This closes the back of a 230 x 168 mm indicator case, and everything that needs service hangs on it. Datum is the case's centre, x across and y up.

- It squeezes a foam gasket round a 188 x 126 mm opening, and must not stand beyond the case.
- Ten M4 screws with heads 7 or 8 mm across go into the case at (0, ±74.5), (±84, ±74.5) and (±105.5, ±42).
- A folded socket hood of 304 stainless, 160 x 38 mm outside with 1.2 mm walls, is welded on its outside, centred at (0, 18). Its sockets' nuts and leads need access from inside. Four tongues on the hood, 10 x 1.2 mm and 1.2 mm long, are at (±50, 36.4) and (±42, -0.4).
- A 0.72 kg battery rests on two pads, 20 x 46 mm, at (±38, -24), which need solid metal behind them. A strap holds it there, on two M4 studs welded to the cover's inside at (±62, -24).

Splashes and detergent outside. 3,000 a year.

The hood is 304 stainless and gets welded on, so the cover is 304 too: a flat laser blank, polished after welding. At 1.2 mm it is as thick as the hood's tongues are long, so they end flush inside.

The outline is 226 x 164 mm, 2 mm inside the case on every side, with 4 mm corners. The screw holes are 4.8 mm, which gives M4 screws 0.4 mm of play a side and stays well covered by their heads.

A mouth of 157.6 x 35.6 mm matches the hood's inside, so nuts and leads pass without a ledge. Four notches, 10.2 mm long and 1.3 mm deep, open into it and take the tongues. Their spacing differs above and below, so the hood cannot be welded on upside down. The mouth's lower edge is at y = 0.2, and the pads end at y = -1, so both rest on solid sheet but for a 0.1 mm overlap with the lower notches. The strap's studs stand on solid sheet too.

CAD program (CadQuery, mm):

```python
"""Rear cover."""

import cadquery as cq

WIDTH = 230
HEIGHT = 168
SHEET = 1.2
TONGUE, TONGUE_PLAY = 10, 0.2  # the hood's tongues, which pilot it for welding, and their play in the notches
TONGUE_PITCHES = (100, 84)  # on the upper and the lower wall: the hood fits only with its sockets down
COVER, COVER_CORNER = (WIDTH - 4, HEIGHT - 4), 4
SCREW_INSET = 9.5
SCREW_PITCH = 84
SCREW_HOLE = 4.8
SCREWS = [(k * SCREW_PITCH, s * (HEIGHT / 2 - SCREW_INSET)) for s in (1, -1) for k in (-1, 0, 1)]
SCREWS += [(s * (WIDTH / 2 - SCREW_INSET), k * SCREW_PITCH) for s in (-1, 1) for k in (-0.5, 0.5)]
HOOD, HOOD_Y = (160, 38, 30), 18
UP = (True, True, False)


def plate(size, corner, thickness):
    return cq.Workplane("XY").box(*size, thickness, centered=UP).edges("|Z").fillet(corner)


def tongue_places(reach):
    return [(s * pitch / 2, y) for pitch, y in zip(TONGUE_PITCHES, (reach, -reach)) for s in (-1, 1)]


def notched(sheet, height, y=0):
    """A plate that lies on the wall edges of a folded pan of that height, and takes its tongues."""
    notches = (
        cq.Workplane("XY", origin=(0, y, 0))
        .pushPoints(tongue_places((height - SHEET) / 2))
        .rect(TONGUE + TONGUE_PLAY, SHEET + TONGUE_PLAY)
        .extrude(SHEET)
    )
    return sheet.cut(notches)


mouth = plate([size - 2 * SHEET for size in HOOD[:2]], SHEET, SHEET).translate((0, HOOD_Y, 0))

cover = (
    plate(COVER, COVER_CORNER, SHEET)
    .cut(mouth)
    .pushPoints(SCREWS)
    .circle(SCREW_HOLE / 2)
    .cutThruAll()
)

result = notched(cover, HOOD[1], HOOD_Y)
```
